- Upright cross plate that closes the end of a side recess on a rail cart, carries the deck's edge and holds one end of the skirt's bottom rail.
- Positions in mm: x from the cart's centreline, z from the rail top.
- Girder: outer web at x = 850; its sole juts out to x = 888 from z = 165 to 185.
- Cable duct, passing through: x = 850 to 925, z = 185 to 335. Its end cover takes two M5 screws at x = 945, z = 215 and 305.
- Deck underside: z = 580. Side panel's inner face: x = 994. Bottom rail: from z = 60.
- Edge channel, 100 x 50 x 8, open inward, its back at x = 994, z = 480 to 580.
- Two bearings' grease lines, M10 x 1, must end where a gun reaches them from the recess.
- Loads: 10 kN on the deck's edge; 1 kN sideways at the rail.

One 20 mm S235 plate, laser cut, does all four jobs. Its inner edge is notched round sole and duct with up to 1 mm of play, so both run through unbroken. At the top a tongue reaches into the edge channel, with slots for the channel's two flanges, and supports it from inside.

Above the duct 244 mm of plate meets the web. With 10 kN at the outer edge, 144 mm away, that section sees about 7 MPa. Beside the duct the plate narrows to 68 mm; a 1 kN knock at the rail gives some 16 MPa there.

The grease threads are at x = 900 and 950, z = 130, below duct and sole. At 20 mm the plate takes the nipple from the recess and the hose union from behind in one tapped hole. The duct cover's M5 threads need no nuts.

CAD program (CadQuery, mm):

```python
"""Bulkhead, drawn lying flat: x is the brief's x, y is the brief's z (height above the rail top), and z runs through the plate's thickness."""

import cadquery as cq

WIDTH = 2000
TOP = 600
SKIN = 6
DECK_T = 20
FRAME_X = WIDTH / 2 - SKIN
UNDER = TOP - DECK_T
DUCT_W, DUCT_H = 75, 150
DUCT_END_SCREWS = [(945, 215), (945, 305)]
GAUGE = 1435
SIDE_PLAY = 9
RIM_W = 100
FLANGE_T = 25
WHEEL_X = (GAUGE - SIDE_PLAY) / 2 - FLANGE_T + RIM_W / 2
GREASE_SPOTS = [(900, 130), (950, 130)]
PLATE = 20
GIRDER_W = 224
SOLE_W = 300
BELLY_Z = 165
OUTER_X = WHEEL_X + GIRDER_W / 2
EDGE_H, EDGE_W, EDGE_WALL = 100, 50, 8
RAIL_Z = 60


def outline(points):
    """A plate through closed (x, y) corners; a third number rounds that corner."""
    body = cq.Workplane("XY").polyline([p[:2] for p in points]).close().extrude(PLATE)
    for x, y, radius in (p for p in points if len(p) == 3):
        body = body.edges(cq.selectors.NearestToPointSelector((x, y, PLATE / 2))).fillet(radius)
    return body


def tongue():
    """Corners of the end of a cross plate that reaches into the edge channel, from below."""
    toe, back, play = FRAME_X - EDGE_W - 1, FRAME_X - EDGE_WALL, 0.5
    low, high = UNDER - EDGE_H + EDGE_WALL + play, UNDER - EDGE_WALL - play
    return [(toe, UNDER - EDGE_H - play), (toe, low), (back, low, 8), (back, high, 8), (toe, high), (toe, UNDER), (OUTER_X, UNDER)]


duct, duct_top, sole = OUTER_X + DUCT_W + 0.5, BELLY_Z + PLATE + DUCT_H + 0.5, WHEEL_X + SOLE_W / 2 + 1
notch = [(OUTER_X, duct_top), (duct, duct_top, 10), (duct, BELLY_Z + PLATE - 0.5, 10), (sole, BELLY_Z + PLATE - 0.5), (sole, BELLY_Z), (OUTER_X, BELLY_Z)]
plate = outline([*notch, (OUTER_X, RAIL_Z), (FRAME_X, RAIL_Z), (FRAME_X, tongue()[0][1]), *tongue()])
holes = (
    cq.Workplane("XY")
    .pushPoints(GREASE_SPOTS)
    .circle(5)  # M10 x 1: the nipple on the recess's side, its hose behind
    .extrude(PLATE)
)
screws = cq.Workplane("XY").pushPoints(DUCT_END_SCREWS).circle(2.5).extrude(PLATE)

result = plate.cut(holes).cut(screws)
```
